First step of the gearbox in a bedroom watch winder: a round rubber belt, 1.2 mm thick, comes from a motor pulley of 7 mm pitch diameter that turns at 2,000 rpm, 24 mm away. Your piece should run at about 560 rpm and pass the drive on to a toothed wheel.

Zero is its face toward the motor. The belt's centre runs at 2 mm. The wheel it drives lies from 5 to 9 mm along the axis, 18 mm to the side. That wheel is acetal, with 48 teeth of module 0.6, 20 degrees, shifted -0.35. The mesh gets no grease, since it is the fastest and grease would be flung onto the belt. Another gear on the same fixed 2 mm steel pin starts at 10 mm. Nothing may reach further than 14.5 mm from the axis.

The belt slips at about 10 N·mm here. 12,000 a year.

A dry mesh wants two unlike plastics, so this piece is nylon (PA6) against the acetal wheel. Pulley and pinion are moulded as one.

2,000/560 asks for a pitch diameter of 25 mm. The groove's bottom is 23.8 mm across, which puts the centre of a 1.2 mm belt on that circle. The rim, at 26.6 mm, stands 0.2 mm above the belt and keeps 1.2 mm from the room's limit. The groove narrows from 1.8 to 0.8 mm. Side cores form it, as it can't be drawn along the axis.

The pinion has 12 teeth, shifted +0.35 to avoid undercut and match the wheel. It ends at 9.8 mm, 0.2 mm short of the next gear. At 10 N·mm its teeth carry 10/3.6 = 2.8 N, so strength isn't a concern.

The disc is hollowed to a 2 mm web with 1.8 mm under the groove, so that it shrinks evenly and runs true. The bore is 2.15 mm.

The part in FreeCAD (millimetres):

```python
"""Belt pulley."""

import FreeCAD as App
import Part
from FreeCAD import Vector
from math import acos, cos, pi, radians, sin, tan

WALL = 2
PLAY = 0.2
PINION = 12
MODULE, SHIFT, BACKLASH, PRESSURE = 0.6, 0.35, 0.12, 20
FACE, LEVEL, RIM, GEAR_BORE, ROOT_ROUND = 4, 5, 1.8, 2.15, 0.2
LARGE_PULLEY = 25
BELT_D = 1.2
PULLEY_RIM = 0.8


def root_r(teeth, shift):
    return MODULE * (teeth / 2 + shift - 1.25)


def gear_outline(teeth, shift):
    """Involute teeth with round roots; a tooth lies on the x axis."""
    def involute(angle):
        return tan(angle) - angle

    def point(radius, angle):
        return Vector(radius * cos(angle), radius * sin(angle), 0)

    pressure, pitch = radians(PRESSURE), 2 * pi / teeth
    base, root, tip = MODULE * teeth / 2 * cos(pressure), root_r(teeth, shift), MODULE * (teeth / 2 + shift + 1)
    half = (pi / 2 + 2 * shift * tan(pressure) - BACKLASH / 2 / MODULE) / teeth + involute(pressure)
    low = root + ROOT_ROUND
    start = max(base, low)
    middle = start + 0.45 * (tip - start)
    foot, waist, crest = [half - involute(acos(base / r)) for r in (start, middle, tip)]

    outline = []
    for i in range(teeth):
        a = i * pitch
        if low < base:
            outline.append(Part.LineSegment(point(low, a - foot), point(base, a - foot)))
        outline += [
            Part.Arc(point(start, a - foot), point(middle, a - waist), point(tip, a - crest)),
            Part.Arc(point(tip, a - crest), point(tip, a), point(tip, a + crest)),
            Part.Arc(point(tip, a + crest), point(middle, a + waist), point(start, a + foot)),
        ]
        if low < base:
            outline.append(Part.LineSegment(point(base, a + foot), point(low, a + foot)))
        outline.append(Part.Arc(point(low, a + foot), point(root, a + pitch / 2), point(low, a + pitch - foot)))
    return Part.Wire([curve.toShape() for curve in outline])


def sheave(pitch_d):
    bottom, rim, middle = (pitch_d - BELT_D) / 2, pitch_d / 2 + PULLEY_RIM, FACE / 2
    profile = Part.makePolygon([Vector(x, 0, z) for x, z in [
        (0, 0), (rim, 0), (rim, middle - 0.9), (bottom, middle - 0.4),
        (bottom, middle + 0.4), (rim, middle + 0.9), (rim, FACE), (0, FACE), (0, 0),
    ]])
    return Part.Face(profile).revolve(Vector(0, 0, 0), Vector(0, 0, 1), 360)


def with_pinion(disc, length):
    pinion = Part.Face(gear_outline(PINION, SHIFT)).extrude(Vector(0, 0, length))
    bore = Part.makeCylinder(GEAR_BORE / 2, length)
    return disc.fuse(pinion).cut(bore).removeSplitter()


disc = sheave(LARGE_PULLEY).cut(
    Part.makeCylinder((LARGE_PULLEY - BELT_D - 2 * RIM) / 2, FACE - WALL, Vector(0, 0, WALL))
)

result = with_pinion(disc, 2 * LEVEL - PLAY)
Part.show(result)
```
